Outer arm of a SCARA robot, between elbow and tool shaft. x towards the shaft, z up from the elbow flange, mm.

- Elbow flange: Ø72 spigot, six M5 on Ø84, Ø4 dowel at (43, 0).
- Spline nut at (235, 0): Ø48 bearing; plate on z 22, three M4 at radius 36.5, at 65°, 180° and 295° from x.
- Countershaft housing at (99.5, 0): Ø36, slides ±1.5, on z 22, M4 at y ±25.5.
- Belt between them: z −5 to 15.
- Roll motor plate, z 42: M4 at (32.5 and 62.5, ±41).
- On z 56, M4: lift motor (148.4 and 178.4, ±41); nut plate (273.5, 0), (207, ±39), dowels (215.5, ±36.5); hose legs (±13, ±40); cover (−95.5, 0), (44, ±64), (192.5, ±59.5); earth (112, 45), (121, 45); brake board, M3, (−57, ±32).
- Underneath: stop block, M5, (61, ±10); belt cover, M4, (77, ±24), (150, ±28); free for the user's own fittings, M4, (85, ±47), (135, ±47) on z 6, and (189, ±43.5), (209, ±43.5).
- Load: 150 N up the shaft, 30 N m tilt. 1,000 yearly.

Most neighbours bolt on from above, at three heights, so the part is an open tray with posts. At 1,000 a year a steel die pays, and gravity casting in A356 gives sound metal for the threads. The die parts at the rim, and the walls have 1.5° of draft.

Walls are 4 mm and the floor 7 mm, thickened to 13 mm over the elbow flange. Near that flange the moment is 150 × 0.185 + 30 = 58 N m. The two walls alone, 43 mm high, have 2 × 4 × 43² / 6 = 2,465 mm³, so they see about 24 MPa.

The posts are joined to the nearest wall, which stiffens them and lets metal feed them. A channel under the deck, 16.5 mm high, clears the belt by 1.5 mm.

Seats and bores are milled after casting. The program's `stock` leaves out the roll motor's four posts, so the die must add the same stock there. The Ø48 bore centres the spline nut. The countershaft hole is Ø40.5, so its housing can slide to tension the belt.

CAD program (CadQuery, mm):

```python
"""Arm 2 frame."""

import math
import cadquery as cq

UP, DOWN = (0, 0, 1), (0, 0, -1)
PITCH = {3: 0.5, 4: 0.7, 5: 0.8, 6: 1, 8: 1.25}  # ISO metric coarse
CLEAR = {3: 3.4, 4: 4.5, 5: 5.5, 6: 6.6, 8: 9}  # ISO 273 medium
HEAD = {3: 5.5, 4: 7, 5: 8.5, 6: 10, 8: 13}  # ISO 4762
DOWEL_GRIP, DOWEL_PLAY = 0.02, 0.02  # a dowel is pressed into its lower piece and slides in the upper one
POINT = 140  # drill point


class Holes:
    """Like holes: their mouths, the way into the metal, and a counterbore (diameter, depth)."""

    def __init__(self, kind, at, way, d, depth, blind=False, sink=(0, 0)):
        self.kind, self.at, self.way = kind, at, way
        self.d, self.depth, self.blind, self.sink = d, depth, blind, sink


def polar(r, angle):
    return r * math.cos(math.radians(angle)), r * math.sin(math.radians(angle))


def circle(r, angles, z=0, x=0):
    return [(x + polar(r, a)[0], polar(r, a)[1], z) for a in angles]


def spaced(count, first=0):
    return [first + k * 360 / count for k in range(count)]


def pairs(xs, y, z=0):
    return [(x, side * y, z) for x in xs for side in (-1, 1)]


def level(points, z):
    return [(p[0], p[1], z) for p in points]


def slope(angle):
    return math.tan(math.radians(angle))


def belt_centres(small, large, teeth):
    """Distance between two pulleys that a belt of so many teeth spans."""
    step, span = (large - small) * BELT_PITCH / (2 * math.pi), teeth * BELT_PITCH / 3
    for _ in range(40):
        lean = math.asin(step / span)
        span = ((teeth - (small + large) / 2) * BELT_PITCH - 2 * step * lean) / (2 * math.cos(lean))
    return span


ARM2 = 235
J2_STOP = 145
FRAME_Z = 398
SEAM_Z = 454
J2_BOLT_R = 61
J2_BOLT_ANGLE = 171
BLOCK_PITCH = 20
J2_BLOCK_X = 61
J2_BLOCK_W = 2 * (polar(J2_BOLT_R, J2_BOLT_ANGLE - J2_STOP)[1] - HEAD[6] / 2)
J2_SPIGOT_D = 72
J2_SCREW_R = 42
J2_DOWEL_R = 43
BELT_PITCH = 3
LIFT_BELT, FIRST_BELT, SECOND_BELT = (32, 48, 88), (18, 72, 84), (18, 72, 137)
J3_X = ARM2 - belt_centres(*LIFT_BELT)
COUNTER_X = ARM2 - belt_centres(*SECOND_BELT)
J4_X = COUNTER_X - belt_centres(*FIRST_BELT)
J4_PLATE_Z = 440
MOTOR_PLATE_SLOTS = pairs((-15, 15), 41)
DECK_Z = 420
HOUSING_EAR = 25.5
HOUSING_FLANGE_D = 62
HOUSING_W = 38
NUT_D = 48
NUT_FLANGE_D = 64
LOBE_R = 4.5
LOBE_REACH, LOBE_ANGLES = 36.5, (65, 180, 295)
LOBES = circle(LOBE_REACH, LOBE_ANGLES)
NUT_PLATE_FEET = [(38.5, 0, 0), *pairs([-28], 39)]
NUT_DOWELS = pairs([-19.5], 36.5)  # reamed in one set-up with the frame's bore, which centres the spline nut, and with the plate's, which centres the screw nut
REAR_CIRCLE, NOSE_CIRCLE, FLANK_R = (2.5, 53), (236, 47), 800
TAIL_X, TAIL_W, TAIL_R, TAIL_FRONT, TAIL_BLEND = -89, 46, 30, 10, 6
LUGS, LUG_R, LUG_ROOT, LUG_H = [(44, 64), (192.5, 59.5)], 5.5, 10.5, 9.5
REAR_LUG = -95.5
FRAME_H, FRAME_DRAFT, FRAME_WALL, FRAME_PAD, FRAME_FLOOR, FRAME_BOSS_R = SEAM_Z - FRAME_Z, 1.5, 4, 6, 13, 50.5
TAIL_CHAMFER, PAD_REAR, FRAME_FILLET, FRAME_EDGE = (-61, 19), (80, 35), 2.5, 1.2
CHANNEL_H, CHANNEL_R, DECK_H, DECK_R = 16.5, (14, 39.2), 20.5, (34, 42.5)  # the way of the second belt
SEAT_H, HOUSING_HOLE, OPENING_FLOOR, BOSS_R = DECK_Z - FRAME_Z, 40.5, CHANNEL_H - 2, 5
SIDE_PAD = (199, 32, 48)  # under each flank: its middle, its length, and how far out it reaches
LEG_SCREWS = pairs((-13, 13), 40)
BRAKE_BOARD_X = -57
BRAKE_BOARD_SCREWS = pairs([0], 32)
FRAME_EARTH = [(112, 45, 0), (121, 45, 0)]
TAIL_CORNERS = pairs([-19], 43)  # filled, where the tail's wall meets the body's
PAN_SCREWS = pairs([77], 24) + pairs([150], 28)
LUG_SCREWS = [(REAR_LUG, 0, 0), *[(x, side * y, 0) for x, y in LUGS for side in (-1, 1)]]
FRAME_HOLES = {
    "flange": Holes("drill", circle(J2_SCREW_R, spaced(6, 30), FRAME_FLOOR), DOWN, CLEAR[5], FRAME_FLOOR, sink=(10, 1.5)),
    "lugs": Holes("tap", level(LUG_SCREWS, FRAME_H), DOWN, 4, 8.2, True),
    "legs": Holes("tap", level(LEG_SCREWS, FRAME_H), DOWN, 4, 10, True),
    "J4 plate": Holes("tap", [(J4_X + x, y, J4_PLATE_Z - FRAME_Z) for x, y, _ in MOTOR_PLATE_SLOTS], DOWN, 4, 10, True),
    "J3 plate": Holes("tap", [(J3_X + x, y, FRAME_H) for x, y, _ in MOTOR_PLATE_SLOTS], DOWN, 4, 10, True),
    "nut plate": Holes("tap", [(ARM2 + x, y, FRAME_H) for x, y, _ in NUT_PLATE_FEET], DOWN, 4, 11, True),
    "nut dowels": Holes("ream", [(ARM2 + x, y, FRAME_H) for x, y, _ in NUT_DOWELS], DOWN, 4 - DOWEL_GRIP, 6, True),
    "earth": Holes("tap", level(FRAME_EARTH, FRAME_H), DOWN, 4, 10, True),
    "board": Holes("tap", [(BRAKE_BOARD_X + x, y, FRAME_H) for x, y, _ in BRAKE_BOARD_SCREWS], DOWN, 3, 8, True),
    "housing": Holes("tap", pairs([COUNTER_X], HOUSING_EAR, SEAT_H), DOWN, 4, 10, True),
    "spline plate": Holes("tap", [(ARM2 + x, y, SEAT_H) for x, y, _ in LOBES], DOWN, 4, 7.5, True),
    "dowel": Holes("ream", circle(J2_DOWEL_R, [0]), UP, 4 + DOWEL_PLAY, 7, True),
    "block": Holes("tap", pairs([J2_BLOCK_X], BLOCK_PITCH / 2), UP, 5, FRAME_FLOOR),
    "pan": Holes("tap", PAN_SCREWS, UP, 4, 7.5, True),
    "user": Holes("tap", pairs((85, 135), 47, FRAME_PAD), UP, 4, FRAME_FLOOR - FRAME_PAD),
    "side pads": Holes("tap", pairs((SIDE_PAD[0] - 10, SIDE_PAD[0] + 10), SIDE_PAD[2] - 4.5), UP, 4, 7.5, True),
}


def together(parts):
    return cq.Workplane().newObject([part.val() for part in parts])


def loft(low, high):
    return cq.Workplane(obj=cq.Solid.makeLoft([low, high], True))


def turn(profile, x=0):
    """Revolves a profile of (radius, z) about an upright axis."""
    return cq.Workplane("XZ").polyline([(x + r, z) for r, z in profile]).close().revolve(360, (x, 0, 0), (x, 1, 0))


def rounded(w, h, r, x=0, z=0):
    return cq.Workplane("XY", origin=(x, 0, z)).rect(w - 2 * r, h - 2 * r).offset2D(r).val()


def hull(first, second, z=0):
    """Two circles (x, radius) on the x axis and their tangents."""
    (x1, r1), (x2, r2) = first, second
    angle = math.degrees(math.acos((r1 - r2) / (x2 - x1)))
    (a, b), (c, d) = [[p[:2] for p in circle(r, (angle, -angle), x=x)] for x, r in (first, second)]
    return (
        cq.Workplane("XY", origin=(0, 0, z))
        .moveTo(*a)
        .threePointArc((x1 - r1, 0), b)
        .lineTo(*d)
        .threePointArc((x2 + r2, 0), c)
        .close()
        .val()
    )


def tapered_hull(first, second, low, high, growth):
    """The hull at low, grown by so much at high."""
    return loft(hull(first, second, low), hull(*[(x, r + growth) for x, r in (first, second)], high))


def pilot_depth(holes):
    return holes.depth + (2 * PITCH[holes.d] if holes.kind == "tap" else 0.6 * (holes.kind == "ream")) * holes.blind


def pilot_d(holes):
    return {"drill": holes.d, "ream": round(holes.d - 0.2, 1), "tap": round(holes.d - PITCH.get(holes.d, 0) + 0.01, 1)}[holes.kind]


def drills(holes):
    r, core, (sink_d, sink_depth) = holes.d / 2, pilot_d(holes) / 2, holes.sink
    mouth = [(sink_d / 2, 0), (sink_d / 2, -sink_depth), (r, -sink_depth)] if sink_d else [(r, 0)]
    tip = [(core, -holes.depth), (core, -pilot_depth(holes))] if holes.blind and core < r else []
    end = pilot_depth(holes) + core / slope(POINT / 2) * holes.blind
    tool = turn([(0, 0), *mouth, (r, -holes.depth), *tip, (0, -end)])
    if holes.way == UP:
        tool = tool.rotate((0, 0, 0), (1, 0, 0), 180)
    return together([tool.translate(p) for p in holes.at])


def flank_centre():
    (x1, r1), (x2, r2) = REAR_CIRCLE, NOSE_CIRCLE
    along = ((FLANK_R - r1) ** 2 - (FLANK_R - r2) ** 2 + (x2 - x1) ** 2) / (2 * (x2 - x1))
    return x1 + along, -math.sqrt((FLANK_R - r1) ** 2 - along ** 2)


def half_width(x):
    cx, cy = flank_centre()
    return cy + math.sqrt(FLANK_R ** 2 - (x - cx) ** 2)


def draft(z):
    """How far the frame's walls stand in from the rim's outline."""
    return (FRAME_H - z) * slope(FRAME_DRAFT)


def body_plan(inset, z):
    cx, cy = flank_centre()
    (ax, ay), (bx, by) = [
        (x + (x - cx) / math.hypot(x - cx, cy) * (r - inset), -cy / math.hypot(x - cx, cy) * (r - inset))
        for x, r in (REAR_CIRCLE, NOSE_CIRCLE)
    ]
    widest = cy + FLANK_R - inset
    return (
        cq.Workplane("XY", origin=(0, 0, z))
        .moveTo(ax, ay)
        .threePointArc((REAR_CIRCLE[0] - REAR_CIRCLE[1] + inset, 0), (ax, -ay))
        .threePointArc((cx, -widest), (bx, -by))
        .threePointArc((sum(NOSE_CIRCLE) - inset, 0), (bx, by))
        .threePointArc((cx, widest), (ax, ay))
        .close()
        .val()
    )


def tail_plan(inset, z):
    x, y, r = TAIL_X + inset, TAIL_W - inset, TAIL_R - inset
    mid_x, mid_y = x + r + polar(r, 135)[0], y - r + polar(r, 135)[1]
    return (
        cq.Workplane("XY", origin=(0, 0, z))
        .moveTo(x + r, y)
        .threePointArc((mid_x, mid_y), (x, y - r))
        .lineTo(x, r - y)
        .threePointArc((mid_x, -mid_y), (x + r, -y))
        .lineTo(TAIL_FRONT, -y)
        .lineTo(TAIL_FRONT, y)
        .close()
        .val()
    )


def lug_places():
    """Each lug's screw, the angle at which it points away from the wall, and how far it stands off."""
    cx, _ = flank_centre()
    sides = [((x, side * y, 0), side * (90 - math.degrees(math.asin((x - cx) / FLANK_R))), y - half_width(x)) for x, y in LUGS for side in (-1, 1)]
    return [((REAR_LUG, 0, 0), 180, TAIL_X - REAR_LUG), *sides]


def lug_plan(stand_off, inset, z):
    r, back, angle = LUG_R - inset, -stand_off - 2.2, 68
    x, y = polar(r, angle)
    root = y + (x - back) / slope(angle)
    return (
        cq.Workplane("XY", origin=(0, 0, z))
        .moveTo(x, -y)
        .threePointArc((r, 0), (x, y))
        .lineTo(back, root)
        .lineTo(back, -root)
        .close()
        .val()
    )


def frame_lug(stand_off):
    low = FRAME_H - 2 * LUG_H
    under = (
        cq.Workplane("XZ")
        .polyline([(-stand_off - 2.2, low), (LUG_R + 1, FRAME_H - LUG_H + 1), (LUG_R + 1, low)])
        .close()
        .extrude(2 * LUG_ROOT, both=True)
    )
    return loft(*[lug_plan(stand_off, draft(z), z) for z in (low, FRAME_H)]).cut(under)


def frame_boss(x, y, top):
    """A post on the floor, tied to the nearest wall."""
    nose = abs(y) < 1
    r, reach = BOSS_R - 0.5 * nose, (sum(NOSE_CIRCLE) - x if nose else (TAIL_W if x < TAIL_CHAMFER[0] + 10 else half_width(x)) - abs(y)) + 3
    boss = tapered_hull((0, r), (reach, r), top, FRAME_PAD, (top - FRAME_PAD) * slope(FRAME_DRAFT))
    return boss.rotate((0, 0, 0), (0, 0, 1), 0 if nose else math.copysign(90, y)).translate((x, y, 0))


def spline_plate_plan(grow, z):
    """A disc with three lobes, blended into it."""
    r, w, blend = NUT_FLANGE_D / 2 + grow, LOBE_R + grow, 4.5
    spread = math.degrees(math.asin((w + blend) / (r + blend)))
    blend_x, blend_y = polar(r + blend, spread)
    mid_x, mid_y = polar(blend, 135 - spread / 2)
    mid_x, mid_y = blend_x + mid_x, blend_y - mid_y
    plan = cq.Workplane("XY", origin=(ARM2, 0, z)).moveTo(*polar(r, LOBE_ANGLES[0] - spread))
    for angle, following in zip(LOBE_ANGLES, (*LOBE_ANGLES[1:], LOBE_ANGLES[0] + 360)):
        c, s = polar(1, angle)

        def at(u, v):
            return u * c - v * s, u * s + v * c

        plan = (
            plan.threePointArc(at(mid_x, -mid_y), at(blend_x, -w))
            .lineTo(*at(LOBE_REACH, -w))
            .threePointArc(at(LOBE_REACH + w, 0), at(LOBE_REACH, w))
            .lineTo(*at(blend_x, w))
            .threePointArc(at(mid_x, mid_y), polar(r, angle + spread))
            .threePointArc(polar(r, (angle + following) / 2), polar(r, following - spread))
        )
    return plan.close().val()


def tail_chamfer(lift):
    return (
        cq.Workplane("XZ")
        .polyline([(TAIL_CHAMFER[0], FRAME_PAD + lift), (TAIL_X - 5, TAIL_CHAMFER[1] + 2.3 + lift), (TAIL_X - 5, -1), (TAIL_CHAMFER[0], -1)])
        .close()
        .extrude(TAIL_W + 1, both=True)
    )


def frame_room():
    """The hollow of the tray, around its deck, seats and posts."""
    body, tail = [
        loft(*[plan(FRAME_WALL + draft(z), z) for z in (FRAME_FLOOR, FRAME_H)]).edges("<Z").fillet(FRAME_FILLET)
        for plan in (body_plan, tail_plan)
    ]
    taper = (SEAT_H - DECK_H) * slope(FRAME_DRAFT)
    housing_w, housing_l = HOUSING_W + 6, HOUSING_FLANGE_D
    housing_seat = loft(
        rounded(housing_w, housing_l, 12, COUNTER_X, DECK_H),
        rounded(housing_w - 2 * taper, housing_l - 2 * taper, 12 - taper, COUNTER_X, SEAT_H),
    )
    posts = ("legs", "J4 plate", "J3 plate", "nut plate", "nut dowels", "earth", "board")
    return (
        body.union(tail)
        .cut(tail_chamfer(FRAME_FLOOR - FRAME_PAD))
        .cut(tapered_hull((COUNTER_X, DECK_R[0]), (ARM2, DECK_R[1]), DECK_H, FRAME_FLOOR - 1, 2))
        .cut(housing_seat)
        .cut(loft(spline_plate_plan(taper, DECK_H), spline_plate_plan(0, SEAT_H)))
        .cut(together([frame_boss(*p) for name in posts for p in FRAME_HOLES[name].at]))
        .cut(together([frame_boss(x, y, FRAME_H) for x, y, _ in TAIL_CORNERS]))
    )


def frame_casting():
    """The tray of arm 2 before its bores are cut; it parts at the rim."""
    body, tail = [loft(*[plan(draft(z), z) for z in (FRAME_PAD, FRAME_H)]) for plan in (body_plan, tail_plan)]
    tray = (
        body.union(tail)
        .edges()
        .filter(lambda e: e.BoundingBox().zlen > 1 and -30 < e.Center().x < -18)  # where the tail meets the body
        .fillet(TAIL_BLEND)
        .edges("<Z")
        .chamfer(FRAME_EDGE)
        .cut(tail_chamfer(0))
        .cut(frame_room())
    )
    lugs = [frame_lug(stand_off).rotate((0, 0, 0), (0, 0, 1), angle).translate(at) for at, angle, stand_off in lug_places()]
    return (
        tray.union(turn([(0, 0), (FRAME_BOSS_R - 0.3, 0), (FRAME_BOSS_R, FRAME_PAD + FRAME_EDGE + 0.5), (0, FRAME_PAD + FRAME_EDGE + 0.5)]))
        .union(tapered_hull(PAD_REAR, (NOSE_CIRCLE[0], NOSE_CIRCLE[1] - draft(FRAME_PAD) - FRAME_EDGE - 0.1), FRAME_PAD, 0, -0.25))
        .union(loft(*[rounded(PAD_REAR[0], J2_BLOCK_W + 10 + z / 10, 2, PAD_REAR[0] / 2, z) for z in (0, FRAME_PAD)]))
        .union(loft(*[rounded(SIDE_PAD[1] + z / 10, 2 * SIDE_PAD[2] + z / 10, 2, SIDE_PAD[0], z) for z in (0, FRAME_PAD)]))
        .cut(tapered_hull((COUNTER_X, CHANNEL_R[0]), (ARM2, CHANNEL_R[1]), 0, CHANNEL_H, -0.5))
        .union(together(lugs))
    )


frame = (
    frame_casting()
    .cut(turn([(0, 0), (J2_SPIGOT_D / 2 + 0.5, 0), (J2_SPIGOT_D / 2, 0.5), (J2_SPIGOT_D / 2, FRAME_FLOOR + 1), (0, FRAME_FLOOR + 1)]))
    .cut(cq.Workplane("XY", origin=(COUNTER_X, 0, OPENING_FLOOR)).circle(HOUSING_HOLE / 2).extrude(SEAT_H - OPENING_FLOOR))
    .cut(turn([(0, OPENING_FLOOR), (NUT_D / 2, OPENING_FLOOR), (NUT_D / 2, SEAT_H - 0.5), (NUT_D / 2 + 0.5, SEAT_H), (0, SEAT_H)], ARM2))
)
for holes in FRAME_HOLES.values():
    frame = frame.cut(drills(holes))

result = frame
```
